Design the shelf under the drone's petrol tank; 150 a year. Millimetres, x forward, y from the centreline.

The tank is 150 long and 128 wide, centred on x −325, and weighs 1.4 kg full; a landing at 3 g makes that 41 N. A strap 20 wide and 1 thick goes round tank and shelf. A cleat 6 thick stands at each end of the tank, centred on x −403.5 and −246.5, with a tab 20 wide to enter the shelf.

On both sides stand keelsons, with inner faces at y ±66.5. Behind is the firewall, front face x −476, 4 thick; ahead a frame, aft face x −213, 6 thick. Both have a slot for a central tab 40 wide and 3 thick; the frame's is 4.7 high. A plate 1 thick on the frame's aft face leaves only y ±28.9 open at the shelf's height. Ahead of x −245, leg sockets take the space outside y ±45. Petrol may drip on it.

41 N is little, so 3 mm plywood does, varnished against petrol and cut by laser. That thickness also fits the firewall's slot; in the front frame's it leaves 1.7 mm, which thickened epoxy fills.

The shelf is full width, 66.4 mm each side, only from x −385 to −265. There it is glued to the keelsons, which carry the tank. Towards the firewall it tapers to 30 mm, and ahead it narrows to 26 mm and clears the leg sockets and, by 2.9 mm, the plate on the front frame. Tabs 40 mm wide run through the firewall and the front frame.

Two windows of 50 × 80 mm save weight. The 30 mm bridge between them lies under the strap, which passes a 22 mm notch in each edge, beside the keelson.

The cleats' slots have 0.2 mm of play. The front slot lies where the shelf is narrow, but about 16 mm of wood remains on each side of it.

The model, in build123d:

```python
"""Tank tray. Bonded between the rear keelsons, which bear the tank; the strap passes a notch in each edge."""

from build123d import *

LEFT, RIGHT = SIDES = (1, -1)
SEAM = 0.08  # glue gap at each keelson
FRAMES = {
    "Firewall": (-480, 4), "Rear frame": (-213, 6), "Main frame": (-7, 6), "Bay frame": (84, 3),
    "Avionics frame": (246, 3), "Leg frame": (401, 6), "Nose frame": (665, 3), "Pack frame": (850, 3),
}
PLY, TAB, TAB_PLAY = 3, 40, 0.2
REAR_KEELSON_Y = 68
TANK, TANK_X, STRAP = (150, 128, 96), -325, (20, 1)  # 1.7 litres
TANK_STOP, TANK_STOP_TAB, TANK_PLAY = (6, 50, 8), 20, 1
FIREWALL_X = FRAMES["Firewall"][0]
CUT = Mode.SUBTRACT


def patch(us, vs, radius=0, mode=Mode.ADD):
    """A rectangle of a sketch, from edge to edge."""
    size = abs(us[1] - us[0]), abs(vs[1] - vs[0])
    with Locations((sum(us) / 2, sum(vs) / 2)):
        if radius:
            RectangleRounded(*size, radius, mode=mode)
        else:
            Rectangle(*size, mode=mode)


def around(middle, size):
    return middle - size / 2, middle + size / 2


TANK_STOPS_X = around(TANK_X, TANK[0] + TANK_PLAY + TANK_STOP[0])

aft, front, half = sum(FRAMES["Firewall"]), FRAMES["Rear frame"][0], REAR_KEELSON_Y - PLY / 2 - SEAM
edge = [(aft, 30), (TANK_X - 60, half), (TANK_X + 60, half), (front - 30, 26), (front, 26)]
with BuildPart() as part:
    with BuildSketch():
        Polygon(*[(x, -y) for x, y in edge], *edge[::-1], align=None)
        patch((FIREWALL_X, sum(FRAMES["Rear frame"])), around(0, TAB))
        for x in around(TANK_X, 80):
            patch(around(x, 50), (-40, 40), 14, CUT)
        for side in SIDES:
            patch(around(TANK_X, STRAP[0] + 2), (side * TANK[1] / 2, side * REAR_KEELSON_Y), mode=CUT)
        for x in TANK_STOPS_X:
            patch(around(x, TANK_STOP[0] + TAB_PLAY), around(0, TANK_STOP_TAB + TAB_PLAY), mode=CUT)
    extrude(amount=PLY)

result = part.part
```
